- Fixed half of a drone arm's folding joint.
- Datum: joint face x = 0 on the arm's axis; x outward, z up.
- Tube: carbon, 40 mm outside, 37 inside, arriving from −x.
- Other half: a flat 46 mm face at x = 0. Its hinge eye, 16 mm high and 6 mm in radius, turns 108° about an upright pin at y = 30, between two 1 mm washers, and must stop there.
- Pin: 6 mm below and through the eye, 8 mm above it; head 12 mm across, 2 mm thick, with a flat 4.5 mm from its axis that must not turn.
- Latch: an upright bar, 10 mm diameter and 16 long, at y = −35.5, on a bolt with a 6.4 mm sleeve. It pulls toward +x with 1 kN and swings out toward −y.
- A 10 mm cable loom passes the middle through a seal for a 22 mm hole in 2 mm.
- Lift bends the joint with 51 N m.
- Wet. 1,200 a year.

Hinge, latch seat and tube bore must stay true to one face, so I mill them as one piece of 6061-T6 and anodise it. Most inside corners have a 5.2 mm radius for a 10 mm cutter.

The sleeve is 46 mm across and takes 50 mm of tube in a 40.05 mm bore. Ears above and below carry M3 pinch screws across a 1.2 mm slit, and cross holes take rivets, so the tube can neither slip nor turn.

The hinge fork has an 18.4 mm gap: eye, washers and 0.4 mm of float. A bridge 8.3 mm behind the pin meets the eye's flank at 108° and ends the fold. A pocket with a flat wall keys the pin's head.

The latch bar lies in a 5.2 mm radius saddle behind a 1 mm lip. A 7 mm slot for the bolt leaves two prongs of 4.5 mm, which bend at about 60 MPa under 1 kN.

The face is recessed round a 2 mm web with the 22 mm hole, so the cable seal stays clear of the other half.

The model, in CadQuery:

```python
"""Inner socket."""

from math import hypot, radians, sqrt, tan
import cadquery as cq

FOLD_OPEN = 108
CLEAR = {3: 3.4, 4: 4.5, 5: 5.5, 8: 8.4}
CORNER = 5.2  # inside corners left by a 10 mm cutter
LEAD_IN = 0.5
SLIT = 1.2
RUN = 0.06  # play of a pin that turns
TUBE_SEAT = 40.05
RIVET_HOLE = 3.3
RIVET_X = 36
SOCKET_D, SOCKET_L, LAND_Z = 46, 56, 23.3
SOCKET_WEB = 6
SOCKET_RECESS = (35, 4)
SOCKET_WAY = 22
EAR_W, EAR_TOP, EAR_FOOT_X, EAR_R, EAR_SCREW, SOCKET_SLIT_L = 14, 33, 40, 4, (51, 28), 25
PIN_Y = 30
KNUCKLE_R = 6
KNUCKLE_W = 16
KNUCKLE_L = 13
GAP_FLOOR_Y = 22.2
PIN_D = 6
PIN_STEP_D = 8
PIN_HEAD_T = 2
PIN_FLAT = 4.5
PIN_FLOAT = 0.4
DRAG_T = 1
BRIDGE_X = KNUCKLE_R * tan(radians(FOLD_OPEN / 2))  # the middle knuckle meets the bridge at the end of the fold
LUG_Y = -41
LUG_R = 2
HOOK_W = 16
HOOK_L = 18
LEVER_AT = (17, -34.5)
CRANK = (6, -1)  # from the lever's pivot to the bolt's eye, which lies 1 mm past dead centre
HOOK_X = -5
HOOK_LIP = 1
HOOK_FLOOR_Y = -28
LATCH_SLOT = 7
LATCH_Y = LEVER_AT[1] + CRANK[1]


def block(xs, ys, zs):
    """A box between two values on each axis."""
    low, high = zip(*map(sorted, (xs, ys, zs)))
    return cq.Workplane("XY").box(*(b - a for a, b in zip(low, high)), centered=False).translate(low)


def socket_section(length, side_y=0, width=0):
    """The sleeve with its two ribs; side_y and width are the reach and width of what stands out at the side."""
    body = (
        cq.Workplane("YZ").circle(SOCKET_D / 2).extrude(-length)
        .union(cq.Workplane("YZ").rect(EAR_W, 2 * EAR_TOP).extrude(-length))
    )
    if width:
        body = body.union(cq.Workplane("YZ").center(side_y / 2, 0).rect(abs(side_y), width).extrude(-length))
    # The re-entrant corners all lie on the sleeve's outer diameter
    return (
        body.edges("|X")
        .filter(lambda e: abs(e.Center().z) > 1 and abs(hypot(e.Center().y, e.Center().z) - SOCKET_D / 2) < 0.01)
        .fillet(CORNER)
    )


# Sleeve, knuckle and lug
sleeve = socket_section(SOCKET_L)
knuckle = socket_section(KNUCKLE_L, PIN_Y + KNUCKLE_R, 2 * EAR_TOP)
lug = socket_section(HOOK_L, LUG_Y, HOOK_W).edges("|Z").edges("<Y").fillet(LUG_R)

# Side view of the lands and ears
ear = [(0, LAND_Z), (EAR_FOOT_X, LAND_Z), (EAR_SCREW[0] - 2, EAR_TOP - 0.2), (SOCKET_L, EAR_TOP - 0.2)]
side = (
    cq.Workplane("XZ", origin=(0, 50, 0))
    .polyline([(-x, z) for x, z in ear] + [(-x, -z) for x, z in ear[::-1]])
    .close()
    .extrude(100)
)
side = side.edges("|Y").filter(lambda e: abs(e.Center().x + EAR_FOOT_X) < 0.1).fillet(CORNER)
side = side.edges("|Y").filter(lambda e: e.Center().x < -EAR_SCREW[0] + 2.1).fillet(EAR_R)

part = sleeve.union(knuckle).union(lug).intersect(side)
part = part.union(
    cq.Workplane("XY", origin=(0, PIN_Y, -LAND_Z)).circle(KNUCKLE_R).extrude(2 * LAND_Z)
)

# Tube seat, web and recess
bore, (recess, depth), c = TUBE_SEAT / 2, SOCKET_RECESS, LEAD_IN
profile = [
    (0, 0), (recess / 2 + c, 0), (recess / 2, c), (recess / 2, depth), (SOCKET_WAY / 2, depth),
    (SOCKET_WAY / 2, SOCKET_WEB), (bore, SOCKET_WEB), (bore, SOCKET_L - c), (bore + c, SOCKET_L), (0, SOCKET_L),
]
part = part.cut(
    cq.Workplane("XY").polyline([(-x, r) for r, x in profile]).close().revolve(360, (0, 0, 0), (1, 0, 0))
)

# Rivet holes, clamping slit and ear screws
part = part.cut(
    cq.Workplane("XZ", origin=(-RIVET_X, SOCKET_D, 0)).circle(RIVET_HOLE / 2).extrude(2 * SOCKET_D)
)
part = part.cut(block((-SOCKET_L, SOCKET_SLIT_L - SOCKET_L), (-SLIT / 2, SLIT / 2), (-EAR_TOP, EAR_TOP)))
screws = cq.Workplane("XZ").pushPoints([(-EAR_SCREW[0], -EAR_SCREW[1]), (-EAR_SCREW[0], EAR_SCREW[1])])
part = part.cut(screws.circle(CLEAR[3] / 2).extrude(EAR_W, combine=False))
part = part.cut(screws.circle(3 / 2).extrude(-EAR_W, combine=False))

# Pin hole
part = part.cut(cq.Workplane("XY", origin=(0, PIN_Y, -EAR_TOP)).circle(PIN_D / 2).extrude(2 * EAR_TOP))

GAP_ZS = (-KNUCKLE_W / 2 - DRAG_T, KNUCKLE_W / 2 + DRAG_T + PIN_FLOAT)
PIN_KEY_Y, PIN_KEY_Z = PIN_Y - PIN_FLAT - RUN, LAND_Z - PIN_HEAD_T - PIN_FLOAT

part = part.cut(block((-BRIDGE_X, KNUCKLE_R), (GAP_FLOOR_Y, GAP_FLOOR_Y + 30), GAP_ZS).edges("|X").fillet(1.6))
part = part.cut(cq.Workplane("XY", origin=(0, PIN_Y, 0)).circle(PIN_STEP_D / 2).extrude(LAND_Z))
part = part.cut(block((-KNUCKLE_L, KNUCKLE_R), (PIN_KEY_Y, PIN_Y + KNUCKLE_R), (PIN_KEY_Z, LAND_Z)))

# The hook: a saddle for the toggle bar, a lip that keeps it in, and a land on which it slides out
lip_y = LATCH_Y - sqrt(CORNER**2 - (CORNER - HOOK_LIP) ** 2)
hook = (
    cq.Workplane("XY", origin=(0, 0, -HOOK_W))
    .moveTo(-HOOK_L, LUG_Y)
    .lineTo(HOOK_X - HOOK_LIP, LUG_Y)
    .lineTo(HOOK_X - HOOK_LIP, lip_y)
    .threePointArc((HOOK_X, LATCH_Y), (HOOK_X - CORNER, LATCH_Y + CORNER))
    .lineTo(-HOOK_L, LATCH_Y + CORNER)
    .close()
    .extrude(2 * HOOK_W)
)
part = part.cut(hook)
part = part.cut(block((-HOOK_L, 0), (LUG_Y, HOOK_FLOOR_Y), (-LATCH_SLOT / 2, LATCH_SLOT / 2)))

result = part
```
